House a rover's computer. Datum: the seam with the lower hull, x forward from the vehicle's centre. Fifty a year, indoors.

- Below: M3 threads at (-63, ±32.5) and (-21, ±32.5), 3 mm pegs at (-13.5, ±39). The battery bay lies between, open for air.
- Computer 85 x 56 mm, fitted from above: M2.5 holes on 58 x 49 about x -29. With its second board it stands 24 mm above its own underside. Parts hang 1.6 mm below it. Its memory card, 15 x 11 mm, pulls out rearward from x -64 and must leave downward.
- Plugs at its front end continue into the camera housing at x 26.
- A 25 x 25 x 6 mm fan must draw outside air across the boards.
- Rear controls: two M7 buttons and an M8 jack, 13 mm deep.
- Battery plug, up to 7 x 13 mm, passes up from the bay.
- Lid: 76 mm wide, at z 34, M3 screws at x -60.7 and -0.7, y ±39.3. Its lugs, 10 mm long at x -60.7, -30.7 and -0.7, reach y ±43.7.

A vented box with an opening on almost every side suits printing at this volume. It is PETG, printed floor down, 110 x 89 x 34 mm with 2 mm walls. The shoulders slope at 45° to meet the 76 mm lid; the long vents need supports.

Four bosses lift the computer 3 mm, which clears the parts below it. The front is open to the top over 60 mm, so the computer goes straight down with its sockets in place.

The fan drops into a pocket 25.4 x 6.4 mm behind vents on the right. Two cheeks lead the air from the vents to it. Air leaves through the left vents and five slots in the floor.

A 22 x 20 mm hatch at the rear of the floor lets the card slide back 12.5 mm and drop out. A hole of 8 x 14 mm passes the battery's plug.

The buttons sit in a tail recess on facets turned 20° inward, one each side of the jack. One peg hole is round and the other a slot, so print error across the width does not jam the fit.

The model, in FreeCAD:

```python
"""Upper hull."""

import math

import FreeCAD as App
import Part
from FreeCAD import Vector

M3_CLEAR = 3.4
INSERT_D = 4
INSERT_HOLE_L = 6
PEG_D = 3
PEG_PLAY = 0.4
PEG_SLOT = 1.2
WALL = 2
LOWER_REAR_X = -75.5
TIER_SCREW_XS, TIER_SCREW_Y, TIER_PEG_X, TIER_PEG_Y = (-63, -21), 32.5, -13.5, 39
UPPER_H, UPPER_Y, UPPER_FRONT_X, UPPER_REAR_X, UPPER_CORNER_X = 34, 44.5, 26, -84, -73.5
LID_Y = 38
LID_REAR_X = -79.5
TAIL_CREASE_Z = 31.5
RIM_Y = 35.6
RIM_H = 1
BAY_X, BAY_Y, BAY_ANGLE = -78.7, 11.3, 20  # the recess in the tail, and the turn of its facets
BAY_FLOOR_Z, BAY_SILL_ZS = 9.5, (1.5, 4.5)
CONTROL_Z, BUTTON_S, BUTTON_HOLE, JACK_HOLE = 27.3, 6.7, 7.2, 8.2
LUG_XS = (-60.7, -30.7, -0.7)
LUG_L = 10
LUG_Y = 43.7
LUG_H = 6
LID_SCREW_Y = 39.3
WINDOW_Y = 30
FLOOR_END_X = 21
HATCH_L, HATCH_W, HATCH_H = 22, 20, 5.2  # the memory card comes out through the floor and the battery door
LEAD_HOLE, LEAD_HOLE_AT = (8, 14), (-68, -19)  # passes either plug of the finished battery lead
FAN_W = 25
FAN_T = 6
FAN_X, FAN_Y, FAN_PLAY, FAN_LIP, DUCT_WALL, DUCT_H = -39.5, -33.7, 0.2, 1.6, 1.6, 32  # it draws through the right vents
GILL_Z, GILL_H, GILL_W, GILL_PITCH, GILL_LEAN, GILL_MIDDLE_X, GILLS_AFT, GILLS_FORE = 6, 3.7, 2.1, 4.2, 1.8, -30, 8, 6
LOUVRE_X, LOUVRE_H, LOUVRE_W, LOUVRE_PITCH, LOUVRE_LEAN, LOUVRES = 0.7, 13.7, 3.8, 7.5, -7.7, 3
VENT_BARS = (
    ((-64, 13.7), (-62.3, 13.7), (-59, 19.7), (-60.7, 19.7)),
    ((-57, 18), (-35.3, 18), (-34.4, 19.7), (-56.1, 19.7)),
    ((-59.5, 13.7), (-25.3, 13.7), (-23.5, 17.1), (-8.9, 17.1), (-10.3, 19.7), (-26.2, 19.7), (-28, 16.2), (-58.1, 16.2)),
    ((-21.7, 13.7), (-6.7, 13.7), (-7.6, 15.3), (-20.9, 15.3)))
STACK_X, STACK_HOLES, STACK_BOSS_H = -29, (58, 49), 3
SIDES = (1, -1)


def both_sides(points):
    """A whole outline from its half at y >= 0."""
    return [*points, *[(x, -y) for x, y in reversed(points) if y]]


def both_flanks(points):
    """A whole section from its half at y >= 0, given as (y, z)."""
    return [*points, *[(-y, z) for y, z in reversed(points) if y]]


def pair(x, y, z=0):
    return [Vector(x, y, z), Vector(x, -y, z)]


def prism(points, direction):
    return Part.Face(Part.makePolygon([*points, points[0]])).extrude(direction)


def upright(points, z=0):
    """Extrudes an (x, y) outline upward by the height of the hull."""
    return prism([Vector(x, y, z) for x, y in points], Vector(0, 0, UPPER_H))


def lengthwise(points, start=-120, length=240):
    """Extrudes a (y, z) section along x, by default through the whole piece."""
    return prism([Vector(start, y, z) for y, z in points], Vector(length, 0, 0))


def crosswise(points):
    """Extrudes an (x, z) outline through the whole piece."""
    return prism([Vector(x, -120, z) for x, z in points], Vector(0, 240, 0))


def bay_hole(side, diameter):
    """The hole of a button (side 1, -1) or of the jack (side 0), square to its facet."""
    turn = math.radians(BAY_ANGLE) * side
    origin = Vector(BAY_X - BUTTON_S * abs(math.sin(turn)), side * (BAY_Y + BUTTON_S * math.cos(turn)), CONTROL_Z)
    outward = Vector(-math.cos(turn), -math.sin(turn), 0)
    return Part.makeCylinder(diameter / 2, 3 * WALL, origin - outward * (1.5 * WALL), outward)


def bay_outline(length):
    turn = math.radians(BAY_ANGLE)
    return [(BAY_X, BAY_Y), (BAY_X - length * math.sin(turn), BAY_Y + length * math.cos(turn))]


def floor_slot(x, y, length, width):
    """A round-ended slot along y through the floor, given its overall length."""
    r, s = width / 2, (length - width) / 2
    a, b = Vector(x + r, y - s, 0), Vector(x + r, y + s, 0)
    c, d = Vector(x - r, y + s, 0), Vector(x - r, y - s, 0)
    edges = [
        Part.LineSegment(a, b).toShape(),
        Part.Arc(b, Vector(x, y + s + r, 0), c).toShape(),
        Part.LineSegment(c, d).toShape(),
        Part.Arc(d, Vector(x, y - s - r, 0), a).toShape()]
    return Part.Face(Part.Wire(edges)).extrude(Vector(0, 0, WALL))


def peg_holes(x, y):
    """A round hole that locates on the left peg, and a slot that clocks on the right one."""
    width = PEG_D + PEG_PLAY
    return [Part.makeCylinder(width / 2, WALL, Vector(x, y, 0)), floor_slot(x, -y, PEG_SLOT + width, width)]


def slanted_slot(x, z, width, height, lean):
    return [(x, z), (x + width, z), (x + width + lean, z + height), (x + lean, z + height)]


shoulder_z, inner = UPPER_H - (UPPER_Y - LID_Y), UPPER_Y - WALL

bay = [(x + WALL, y + 0.4) for x, y in bay_outline(15.5)]
room = upright(both_sides([*bay, (bay[1][0], LID_Y - 1.2), (UPPER_CORNER_X + 0.6, inner), (UPPER_FRONT_X - WALL, inner)]), WALL)
room = room.common(lengthwise(both_flanks([(inner, 0), (inner, UPPER_H - RIM_H - (inner - RIM_Y)), (RIM_Y, UPPER_H - RIM_H), (RIM_Y, UPPER_H)])))
room = room.cut(crosswise([(UPPER_REAR_X, TAIL_CREASE_Z - 3.5), (UPPER_REAR_X, UPPER_H), (LID_REAR_X + 1.5, UPPER_H)]))

recess = upright(both_sides(bay_outline(17)))
recess = recess.cut(crosswise([(BAY_X + 0.6, BAY_FLOOR_Z + 1), (BAY_X + 0.6, -1), (BAY_X - 6.3, -1)]))
recess = recess.cut(lengthwise(both_flanks([(27, -1), (27, BAY_SILL_ZS[1]), (0, BAY_SILL_ZS[0])])))

pocket_w, pocket_t = FAN_W + 2 * FAN_PLAY, FAN_T + 2 * FAN_PLAY

# two cheeks from the vents to the fan, and a kerb before it
duct_w, duct_gap, duct_y = pocket_w + 2 * DUCT_WALL, pocket_w - 2 * FAN_LIP, FAN_Y + pocket_t / 2
duct = Part.makeBox(duct_w, UPPER_Y, DUCT_H, Vector(FAN_X - duct_w / 2, duct_y - UPPER_Y, 0))
duct = duct.cut(Part.makeBox(duct_gap, UPPER_Y, DUCT_H, Vector(FAN_X - duct_gap / 2, duct_y - UPPER_Y, 0)))
duct = duct.fuse(Part.makeBox(duct_w, DUCT_WALL, WALL + FAN_LIP, Vector(FAN_X - duct_w / 2, duct_y, 0))).removeSplitter()
duct = duct.common(room)

hull = upright(both_sides([(UPPER_REAR_X, LID_Y), (UPPER_CORNER_X, UPPER_Y), (UPPER_FRONT_X, UPPER_Y)]))
hull = hull.common(lengthwise(both_flanks([(UPPER_Y, 0), (UPPER_Y, shoulder_z), (LID_Y, UPPER_H)])))
hull = hull.cut(crosswise([(UPPER_REAR_X, TAIL_CREASE_Z), (UPPER_REAR_X, UPPER_H), (LID_REAR_X, UPPER_H)]))
hull = hull.cut(recess).cut(room)

lug = [(LUG_Y, UPPER_H), (RIM_Y, UPPER_H), (RIM_Y, UPPER_H - LUG_H), (LUG_Y, UPPER_H - LUG_H - (LUG_Y - RIM_Y))]
lugs = [lengthwise([(side * y, z) for y, z in lug], x - LUG_L / 2, LUG_L) for x in LUG_XS for side in SIDES]
hull = hull.fuse(lugs).removeSplitter()

# side vents
vents = []
for i in range(1, GILLS_AFT + 1):
    vents.append(slanted_slot(GILL_MIDDLE_X - GILL_W - i * GILL_PITCH, GILL_Z, GILL_W, GILL_H, GILL_LEAN))
for i in range(1, GILLS_FORE + 1):
    vents.append(slanted_slot(GILL_MIDDLE_X + 0.4 + i * GILL_PITCH, GILL_Z, GILL_W, GILL_H, -GILL_LEAN))
vents.append([
    (GILL_MIDDLE_X - 1.5 * GILL_LEAN, GILL_Z), (GILL_MIDDLE_X + 1.5 * GILL_LEAN, GILL_Z),
    (GILL_MIDDLE_X + 0.5 * GILL_LEAN, GILL_Z + GILL_H), (GILL_MIDDLE_X - 0.5 * GILL_LEAN, GILL_Z + GILL_H)])
for i in range(LOUVRES):
    vents.append(slanted_slot(LOUVRE_X + i * LOUVRE_PITCH, GILL_Z, LOUVRE_W, LOUVRE_H, LOUVRE_LEAN))
vents.extend(VENT_BARS)
hull = hull.cut([crosswise(vent) for vent in vents])

hull = hull.cut([bay_hole(side, BUTTON_HOLE) for side in SIDES])
hull = hull.cut(bay_hole(0, JACK_HOLE))
hull = hull.cut([
    Part.makeCylinder(INSERT_D / 2, INSERT_HOLE_L - 0.5, p, Vector(0, 0, -1))
    for x in LUG_XS[::2] for p in pair(x, LID_SCREW_Y, UPPER_H)])

# Fan pocket, cable way, card hatch, computer bosses and floor holes
hull = hull.fuse(duct).removeSplitter()
hull = hull.cut(Part.makeBox(pocket_w, pocket_t, UPPER_H, Vector(FAN_X - pocket_w / 2, FAN_Y - pocket_t / 2, WALL)))
# open at the top, so that the computer goes straight down
hull = hull.cut(Part.makeBox(10, 2 * WINDOW_Y, UPPER_H, Vector(FLOOR_END_X, -WINDOW_Y, 0)))
hull = hull.cut(Part.makeBox(HATCH_L, HATCH_W, HATCH_H, Vector(LOWER_REAR_X - WALL, -HATCH_W / 2, 0)))

stack = [p for side in SIDES for p in pair(STACK_X + side * STACK_HOLES[0] / 2, STACK_HOLES[1] / 2)]
hull = hull.fuse([Part.makeCylinder(3.5, WALL + STACK_BOSS_H, p) for p in stack]).removeSplitter()
hull = hull.cut([Part.makeCylinder(1.75, WALL + STACK_BOSS_H, p) for p in stack])

holes = [Part.makeCylinder(M3_CLEAR / 2 + 0.1, WALL, p) for x in TIER_SCREW_XS for p in pair(x, TIER_SCREW_Y)]
holes.extend(peg_holes(TIER_PEG_X, TIER_PEG_Y))
lead = Part.makeBox(*LEAD_HOLE, WALL, Vector(LEAD_HOLE_AT[0] - LEAD_HOLE[0] / 2, LEAD_HOLE_AT[1] - LEAD_HOLE[1] / 2, 0))
holes.append(lead.makeFillet(1.5, [e for e in lead.Edges if abs(e.Length - WALL) < 0.01]))
for i in range(-2, 3):  # the fan's air leaves here and by the left vents
    holes.append(floor_slot(STACK_X - 4 + 9 * i, 0, 34, 4))
hull = hull.cut(holes)

result = hull.removeSplitter()
Part.show(result)
```
